If someone trips over a fan's cord, the pull must end at this part and not at the soldered joints. Allow for 60 N.

The cord is round, 6.2 mm across. It runs midway between two bosses that stand 15 mm apart, 6 mm across and cored for 2.9 × 13 mm tapping screws. Take the plane of the boss tops, midway between them, as datum. Two ribs cross under the cord, 6 mm apart along it and each 3 mm from the middle, with their tops 5.2 mm below the datum. Neighbouring walls leave 18 mm to each side of the middle. The clamp stays tight for the life of the fan, in a warm housing. 100,000 a year.

With friction of 0.3 on both sides of the cord, holding 60 N takes a clamping force of 60/(2 × 0.3) = 100 N. On a bar across 15 mm that makes a bending moment of 100 × 15/4 = 375 N mm. At 10 mm wide and 3 mm thick the stress is 375/15 = 25 MPa. Plain PP would creep under that and let go, so the bar is moulded in glass-filled PA6.

It seats on the boss tops, so the screws cannot crush the cord further than intended: the ribs' 5.2 mm gap squeezes it by 1 mm. A tooth 1 mm high presses between the two ribs and bends the cord, which adds to the friction. The tooth is 8 mm long, to fit between the bosses. The hold is still to be tested.

The part in CadQuery (millimetres):

```python
"""Cord clamp."""

import cadquery as cq

WALL = 2
SMALL = dict(d=2.9, length=9.5, head=5.5, height=2.4, pilot=2.3, clear=3.3, boss=6)
CLAMP_PITCH = 15
CLAMP_W = 10
CLAMP_T = 3
TOOTH = 1

clamp = (
    cq.Workplane("XY")
    .slot2D(CLAMP_PITCH + CLAMP_W, CLAMP_W)
    .extrude(CLAMP_T)
    .cut(
        cq.Workplane("XY")
        .rarray(CLAMP_PITCH, 1, 2, 1)
        .circle(SMALL["clear"] / 2)
        .extrude(CLAMP_T)
    )
)

# The tooth bends the cord down between the two ribs under it
tooth = (
    cq.Workplane("YX")
    .rect(WALL, CLAMP_PITCH - SMALL["boss"] - 1)
    .extrude(TOOTH, taper=15)
)

result = clamp.union(tooth)
```
